This end housing of a planetary gearbox holds the output bearing and fixes the whole drive to its mount; it carries 575 N·m, and 9 kN on the shaft loads the bearing with 15.6 kN. Measured from the joint with the gear housing toward the output, the carrier, 100 mm across, turns up to 2 mm; the bearing's 90 mm cup, 17.5 wide, has its back at 7, and a 100 × 10 mm seal's lip must run near 33. The gear housing has a 140 mm bore, 7.9 deep, eight M8 threads at 76.5 mm from the axis, 13° to either side of each diagonal, and a 6.3 mm dowel hole at 76 mm and 294°; the mount has a 130 mm bore, 15 deep, and M10 threads on a 185 mm circle at 45°. It gets hot, about 100 °C, and 2,400 are built a year.

The housing is turned from square 6061 bar. Pilot, bearing seat and seal seat are cut in one chucking, so the shaft runs true to the mount. The 150 mm square flange, 18 thick, has four 11 mm holes in its corners, and flutes in the neck behind give the M10 heads room.

Hot aluminium lets go of a steel cup, so the seat is 0.09 mm tight: 0.09 / (90 × 12 × 10⁻⁶) = 83 °C of warming uses that up, at a little over 100 °C. Hotter than that, the cup may creep.

Eight M8 screws at 15 kN hold 8 × 15,000 × 0.15 × 0.0765 = 1,380 N·m by friction, against 575. A 139.98 mm spigot with an O-ring centres the gear housing. A 110 mm recess clears the carrier by 1 mm at its face.

The part in CadQuery (millimetres):

```python
"""Output housing; z = 0 is its joint with the gear housing, and the output points to -Z."""

import math
import cadquery as cq


def polar(radius, angle):
    return radius * math.cos(math.radians(angle)), radius * math.sin(math.radians(angle))


def around(radius, angle, count):
    """The point at this radius and angle, and its copies at even steps about the axis."""
    return [polar(radius, angle + 360 * k / count) for k in range(count)]


def corners(outline):
    """The outline's points, with two in place of each corner that has a chamfer."""
    path = []
    for k, (x, y, *edge) in enumerate(outline):
        if not edge:
            path.append((x, y))
            continue
        here = cq.Vector(x, y)
        for i in (k - 1, k + 1):
            toward = (cq.Vector(*outline[i % len(outline)][:2]) - here).normalized()
            point = here + toward * edge[0]
            path.append((point.x, point.y))
    return path


def lathed(outline):
    """A round piece, from the (diameter, z) or (diameter, z, chamfer) corners of its half section."""
    path = corners([(d / 2, *rest) for d, *rest in outline])
    return cq.Workplane("XZ").polyline(path).close().revolve(360, (0, 0), (0, 1))


def drilled(d, depth, seat=0, seat_depth=0, reamed=False):
    """The room that a hole takes, from its mouth at z = 0 downward: d to its depth, with a counterbore (seat) or a reamed wall."""
    mouth = seat or d
    wall = [(mouth + 2 * EDGE, 0), (mouth, -EDGE)]
    if seat:
        wall += [(seat, -seat_depth), (d, -seat_depth)]
    wall += [(d, -depth)]
    if reamed:
        wall += [(d - REAM_STOCK, -depth), (d - REAM_STOCK, -depth - REAM_ROOM)]
    end_d, floor = wall[-1]
    tip = floor - end_d / 2 * math.tan(math.radians(90 - DRILL_POINT / 2))
    return lathed([(0, 0), *wall, (0, tip)])


def on_rear(room, z, points):
    """Holes in a face at z that looks toward +Z."""
    return (
        cq.Workplane("XY", origin=(0, 0, z))
        .pushPoints(points)
        .eachpoint(lambda loc: room.val().moved(loc), useLocalCoordinates=True)
    )


def on_front(room, z, points):
    """Holes in a face at z that looks toward -Z."""
    return on_rear(room.rotate((0, 0, 0), (1, 0, 0), 180), z, points)


EDGE = 0.3  # chamfer at the mouth of a hole, and on cut edges that a hand meets
LEAD_IN = 0.6  # chamfer of spigots, bores and seats
DRILL_POINT, REAM_STOCK, REAM_ROOM = 140, 0.1, 0.6
SPIGOT_L, SPIGOT_PLAY = 7.5, 0.06
REGISTER_PLAY = 0.02  # the middle of h7, on the spigot that centres the gear housing
O_GROOVE_W = 2.7
O_GROOVE_DEPTH = 1.5
O_GROOVE_AT = 2.2
CUP_GRIP = 0.09
DOWEL_D, DOWEL_L = 6, 12  # m6 in H7
DOWEL_HOLE = drilled(DOWEL_D, DOWEL_L / 2 + 0.5, reamed=True)
M8_THROUGH, M8_SEAT, M8_SEAT_DEPTH = 9, 14, 9
OUTPUT_BEARING = (55, 90, 23)
OUTPUT_SEAL = (75, 100, 10)
BOX = 150
BARREL_D = 168
OUTPUT_NECK = 9
OUTPUT_FLANGE_T = 18
OUTPUT_CORNER_D = 203
OUTPUT_L = OUTPUT_NECK + OUTPUT_FLANGE_T
OUTPUT_EDGE_STOP = BARREL_D / 2 + 4  # the ears' chamfers end at this radius, short of the neck
OUTPUT_PILOT_D, OUTPUT_PILOT_L = 130, 15
OUTPUT_BOLTS, OUTPUT_HOLE, FLUTE_D = around(92.5, 45, 4), drilled(11, OUTPUT_FLANGE_T + 1), 26
BOX_SCREWS, BOX_DOWEL = around(76.5, 32, 4) + around(76.5, 58, 4), polar(76, 294)
OUTPUT_SCREW_HOLE = drilled(M8_THROUGH, OUTPUT_L + 1, seat=M8_SEAT, seat_depth=M8_SEAT_DEPTH)
REGISTER_D = 140
CUP_AT = -7  # in the output housing

OUTPUT_SPIGOT = [(REGISTER_D - REGISTER_PLAY, 0), (REGISTER_D - REGISTER_PLAY, SPIGOT_L, LEAD_IN)]
OUTPUT_FACE = -OUTPUT_L - OUTPUT_PILOT_L
OUTPUT_SEAL_AT = OUTPUT_FACE + OUTPUT_SEAL[2] + 1.5
OUTPUT_FRONT = [(OUTPUT_PILOT_D - SPIGOT_PLAY, OUTPUT_FACE, 1), (OUTPUT_PILOT_D - SPIGOT_PLAY, -OUTPUT_L), (OUTPUT_CORNER_D, -OUTPUT_L, EDGE)]
OUTPUT_REAR = [(OUTPUT_CORNER_D, -OUTPUT_NECK, EDGE), (BARREL_D, -OUTPUT_NECK), (BARREL_D, 0, EDGE), *OUTPUT_SPIGOT]
OUTPUT_REAR_BORE = [(110, SPIGOT_L, EDGE), (110, CUP_AT + 4), (80, CUP_AT + 4, EDGE)]
OUTPUT_FRONT_BORE = [(80, CUP_AT), (OUTPUT_BEARING[1] - CUP_GRIP, CUP_AT), (OUTPUT_BEARING[1] - CUP_GRIP, OUTPUT_SEAL_AT, 1), (OUTPUT_SEAL[1], OUTPUT_SEAL_AT), (OUTPUT_SEAL[1], OUTPUT_FACE, LEAD_IN)]

flange = (
    cq.Workplane("XY", origin=(0, 0, -OUTPUT_L))
    .rect(BOX, BOX)
    .extrude(OUTPUT_FLANGE_T)
    .faces("|Z")
    .edges()
    .chamfer(EDGE)
)

# the flange's rear edges stay sharp beside the neck
edge_stop = (
    cq.Workplane("XY", origin=(0, 0, -OUTPUT_NECK))
    .circle(OUTPUT_EDGE_STOP)
    .extrude(-EDGE)
    .intersect(cq.Workplane("XY").box(BOX, BOX, 4 * OUTPUT_L))
)

pilot = cq.Workplane("XY").circle(OUTPUT_PILOT_D / 2 + 1).extrude(OUTPUT_FACE)

# the barrel with four flats, and a flute in front of each mounting screw
flutes = (
    cq.Workplane("XY", origin=(0, 0, -OUTPUT_NECK))
    .pushPoints(OUTPUT_BOLTS)
    .circle(FLUTE_D / 2)
    .extrude(OUTPUT_NECK + SPIGOT_L)
)
barrel = (
    cq.Workplane("XY", origin=(0, 0, -OUTPUT_NECK))
    .circle(BARREL_D / 2)
    .extrude(OUTPUT_NECK + SPIGOT_L)
    .intersect(cq.Workplane("XY").box(BOX, BOX, 4 * OUTPUT_L))
    .cut(flutes)
)

o_ring_groove = (
    cq.Workplane("XY", origin=(0, 0, O_GROOVE_AT))
    .circle((REGISTER_D + 1) / 2)
    .circle(REGISTER_D / 2 - O_GROOVE_DEPTH)
    .extrude(O_GROOVE_W)
)

housing = (
    flange.union(edge_stop)
    .union(pilot)
    .union(barrel)
    .intersect(lathed(OUTPUT_FRONT + OUTPUT_REAR + OUTPUT_REAR_BORE + OUTPUT_FRONT_BORE))
    .cut(o_ring_groove)
    .cut(on_front(OUTPUT_HOLE, -OUTPUT_L, OUTPUT_BOLTS))
    .cut(on_front(OUTPUT_SCREW_HOLE, -OUTPUT_L, BOX_SCREWS))
    .cut(on_rear(DOWEL_HOLE, 0, [BOX_DOWEL]))
)

result = housing
```
